In an air tool's grip a thin rod carries the trigger's push down to the throttle valve. It needs a guide that also keeps the air in.

Datum: the guide's lower end, height upward.

- Rod: 4 mm diameter, sliding 3.5 mm; it runs right through.
- Grip: an aluminium bore of 11 mm, open from below. It narrows to 10.8 mm at height 23 and ends at 24 in a flat floor with a 4.5 mm hole for the rod.
- Valve: its top end comes up to 1.75 mm below the datum when shut.
- Line air, up to 8.3 bar, stands below the guide; above it is the open trigger slot.
- Seal: a standard O-ring, 4 x 1.5 mm.
- The guide is fitted once, from below, with a hand press, and must stay put.
- Oily, damp air. 3,000 a year.

Free-cutting brass C360 runs well against a steel rod, resists damp air, and lets the whole piece be turned and drilled in one holding.

The outside is 11.04 mm, a heavy press fit in the 11 mm bore: about 110 MPa over 22 mm of length, so some 8 kN to press it home oiled, which takes a 2-tonne hand press. Its last 2 mm taper to 10.4 mm, which leads it in and clears the narrow end of the bore. Air pressure pushes it the same way as the press did, with 0.83 x (95 - 34) = 51 N against the floor (the 6.6 mm circle of the recess doesn't count, as air reaches the O-ring there and pushes back), so it can't work loose downward under pressure.

At 24 mm it fills the bore up to the floor and guides the rod over 22 mm in a 4.1 mm hole. The O-ring sits in a plain recess at the top, 6.6 mm wide and 2 mm deep, which squeezes its 1.5 mm cord by 0.2 mm. The floor of the bore closes the recess, so no internal groove has to be cut.

The model, in CadQuery:

```python
"""Rod guide."""

import cadquery as cq

GUIDE_D = 11
ROD_D = 4
GUIDE_L = 24
GLAND_R = 3.3
GLAND_L = 2

GUIDE_OUT = [(GUIDE_D / 2 + 0.02, 0), (GUIDE_D / 2 + 0.02, GUIDE_L - 2), (GUIDE_D / 2 - 0.3, GUIDE_L)]
GUIDE_IN = [(ROD_D / 2 + 0.05, 0), (ROD_D / 2 + 0.05, GUIDE_L - GLAND_L), (GLAND_R, GUIDE_L - GLAND_L), (GLAND_R, GUIDE_L)]

result = (
    cq.Workplane("XZ")
    .polyline([*GUIDE_OUT, *GUIDE_IN[::-1]])
    .close()
    .revolve(360, (0, 0, 0), (0, 1, 0))
)
```
